- A spacer under each of the two line studs on a fingertip. It lifts the line clear of the finger.
- Datum: the flat seat on the fingertip's thimble, 7.9 mm across, 1.7 mm above the leather.
- A post 6 mm across stands 0.8 mm out of that seat.
- From above comes a stud with a 2.5 mm shank, which sits tight in a hole through the post, and a foot 5.6 mm across. The line passes 1.5 mm above the foot's underside and must run 5 mm above the leather.
- Riveting squeezes the collar between foot and seat. The line then pulls sideways with up to 58 N.
- Bare fingers and sleeves brush against it.
- Ten in a glove, 400 a year; no moulding tools.

The height follows from the line: 5 mm above the leather, less 1.7 for the seat and 1.5 for the stud, leaves 1.8 mm. I print the collar solid in PETG, with its counterbore up, so there is nothing to support. Solid, it doesn't sink when the stud is riveted.

The counterbore is 6.2 mm across and 0.8 mm deep. It drops over the post with 0.1 mm of play all round. That centres the collar but doesn't relieve the shank, which sits tight in the post and takes the sideways pull first. It can: 58 N on its 4.9 mm² is 12 MPa of shear, little for brass, and the foot, riveted down on the collar, steadies the stud against tipping. Above it remains a 1 mm roof, on which the stud's foot bears. The shank passes through a 2.7 mm hole.

Outside it is 8.5 mm across, with 0.3 mm chamfers at both ends. The lower one brings its base to the seat's 7.9 mm, and the upper one leaves no sharp rim to catch a sleeve.

The part in CadQuery (millimetres):

```python
"""Tip collar."""

import cadquery as cq

COLLAR_D = 8.5
COLLAR_ROOF = 1
TIP_COLLAR_H = 1.8
STUD_SHANK = 2.5
POST_D = 6
CHAMFER = 0.3  # on both outer rims
PRINT_PLAY = 0.2
height = TIP_COLLAR_H

collar = (
    cq.Workplane("XY")
    .circle(COLLAR_D / 2)
    .extrude(height)
    .faces("<Z or >Z")
    .edges()
    .chamfer(CHAMFER)
)
post_socket = cq.Workplane("XY").circle((POST_D + PRINT_PLAY) / 2).extrude(height - COLLAR_ROOF)
stud_hole = cq.Workplane("XY").circle((STUD_SHANK + PRINT_PLAY) / 2).extrude(height)

result = collar.cut(post_socket).cut(stud_hole)
```
